One bracket is to carry a servo's gearmotor, speed sensor and clutch stop, so that they go into the case as a unit. Positions are across and up from the motor's axis, seen from its shaft end.

- Gearmotor, behind: 32 mm across, 16 mm pilot 2 mm long, four M3 screws on a 26 mm circle at 45°.
- Speed sensor, behind: at 0, −27; 20 mm across, 8 mm pilot, M2 screws 7 mm to each side. Both flanges lie in one plane.
- Clutch stop: a 3 mm spring pin at 12, −21.5, pointing forward.
- Case: two ribs 11 mm thick with tops at −8.5; M4 × 20 screws from above at ±25, 3 mm dowels at ±31, standing 4 mm proud.
- Gears turn 4.25 mm in front of the flange plane.

It holds 0.36 N m of motor torque and about 0.45 kg of motor, sensor, clutch and gears in engine vibration. We build 300 a year.

The gear centres depend on the distance between the two pilots, and the two feet set the motor level with the shaft that it drives in the case. So pilots and feet are milled in one set-up from 6061-T6.

The gears leave little depth, so the plate between them and the motor is a 3.5 mm web, which keeps 0.75 mm free. The motor's and sensor's screw heads are sunk into it: countersunk for the M3, counterbored 1.8 mm for the M2.

At each side the full 10 mm of thickness remains as a shoulder, 12 mm high, which stands on the rib. The channel between the shoulders is 37 mm wide and clears the motor by 2.5 mm on each side. An M4 × 20 screw passes through each shoulder and reaches 8 mm into the rib. The dowel holes are blind, with 0.03 mm of play, so the unit drops into place from above and lines up by itself.

The web's outline follows motor, sensor and pin.

The part in FreeCAD (millimetres):

```python
"""Motor bracket. A web for motor and tachogenerator between two shoulders, which stand on the ribs."""

import math
import FreeCAD as App
import Part
from FreeCAD import Vector

HEIGHT = 125
DOWEL_PLAY = 0.03
LEAD_IN = 0.3
FINE_MODULE, TACH_GEAR_TEETH, TACH_PINION_TEETH = 0.5, 80, 28
TACH_CENTRES = FINE_MODULE * (TACH_GEAR_TEETH + TACH_PINION_TEETH) / 2


def polar(centre, radius, angle):
    return centre + Vector(radius * math.cos(math.radians(angle)), radius * math.sin(math.radians(angle)), 0)


def heading(a, b):
    return math.degrees(math.atan2(b.y - a.y, b.x - a.x))


ORIGIN = Vector(0, 0, 0)
M3_CSK_D = 6.86
BRACKET_T = 10
WEB_T = 3.5
CHANNEL_HALF = 18.5
BRACKET_HALF, BRACKET_FOOT, BRACKET_TOP, BRACKET_SCREW, BRACKET_DOWEL = 34, 8.5, 3.5, 25, 31  # from the motor's axis
BRACKET_DOWEL_HOLE = 5
CLUTCH_POST = Vector(12, -21.5, 0)
MOTOR_D = 32
MOTOR_PILOT_D = 16
MOTOR_PCD = 26
TACH_D = 20
TACH_PILOT_D = 8
TACH_PCD = 14
TACH_SINK_D = 4.5
TACH_SINK = 1.8
DOWN = Vector(0, 0, -1)
UP = Vector(0, 0, 1)


def belt(circles):
    """The outline that runs anticlockwise round (centre, radius) circles; a negative radius is a hollow."""
    pairs = list(zip(circles, circles[1:] + circles[:1]))
    normals = [heading(a, b) - math.degrees(math.acos((r - s) / a.distanceToPoint(b))) for (a, r), (b, s) in pairs]
    edges = []
    for k, ((a, r), (b, s)) in enumerate(pairs):
        wrap = (normals[k] - normals[k - 1]) % 360 - 360 * (r < 0)
        edges.append(Part.Arc(*(polar(a, r, normals[k - 1] + wrap * share) for share in (0, 0.5, 1))).toShape())
        edges.append(Part.LineSegment(polar(a, r, normals[k]), polar(b, s, normals[k])).toShape())
    return Part.Face(Part.Wire(edges))


def bore(place, d, deep, direction=DOWN):
    return Part.makeCylinder(d / 2, deep, place, direction)


def countersink(place, d):
    return Part.makeCone(d / 2, 0, d / 2, place, DOWN)


def seat(place, d, deep):
    """A bore that something fits, with its lead-in."""
    return [bore(place, d, deep, UP), Part.makeCone(d / 2 + LEAD_IN, d / 2, LEAD_IN, place, UP)]


BRACKET_TACH = Vector(0, -TACH_CENTRES, 0)
MOTOR_SCREWS = [polar(ORIGIN, MOTOR_PCD / 2, 45 + 90 * k) for k in range(4)]
TACH_SCREWS = [Vector(side * TACH_PCD / 2, -TACH_CENTRES, 0) for side in (1, -1)]


def bracket_body():
    web = belt([(ORIGIN, MOTOR_D / 2 + 2), (Vector(-CLUTCH_POST.x, CLUTCH_POST.y, 0), 4), (BRACKET_TACH, TACH_D / 2 + 1), (CLUTCH_POST, 4)])
    shoulders = Part.makeBox(2 * BRACKET_HALF, BRACKET_TOP + BRACKET_FOOT, BRACKET_T, Vector(-BRACKET_HALF, -BRACKET_FOOT, -BRACKET_T))
    body = web.extrude(Vector(0, 0, -BRACKET_T)).fuse(shoulders).removeSplitter()
    corners = [
        e for e in body.Edges
        if abs(e.CenterOfMass.x) < CHANNEL_HALF
        and min(abs(e.CenterOfMass.y - BRACKET_TOP), abs(e.CenterOfMass.y + BRACKET_FOOT)) < 0.01
    ]
    return body.makeFillet(3.2, corners)


channel = Part.makeBox(2 * CHANNEL_HALF, HEIGHT, BRACKET_T, Vector(-CHANNEL_HALF, -HEIGHT / 2, -WEB_T - BRACKET_T))
bracket = bracket_body().cut(channel)

holes = []
for place, d in ((ORIGIN, MOTOR_PILOT_D), (BRACKET_TACH, TACH_PILOT_D)):
    holes += seat(place + Vector(0, 0, -WEB_T), d, WEB_T)
for place in MOTOR_SCREWS:
    holes += [bore(place, 3.4, WEB_T), countersink(place, M3_CSK_D)]
for place in TACH_SCREWS:
    holes += [bore(place, 2.4, WEB_T), bore(place, TACH_SINK_D, TACH_SINK)]
holes.append(bore(CLUTCH_POST, 3, WEB_T))
for across, d, deep in ((BRACKET_SCREW, 4.5, BRACKET_TOP + BRACKET_FOOT), (BRACKET_DOWEL, 3 + DOWEL_PLAY, BRACKET_DOWEL_HOLE)):
    for side in (1, -1):
        holes.append(bore(Vector(side * across, -BRACKET_FOOT, -BRACKET_T / 2), d, deep, Vector(0, 1, 0)))

result = bracket.cut(holes).removeSplitter()
Part.show(result)
```
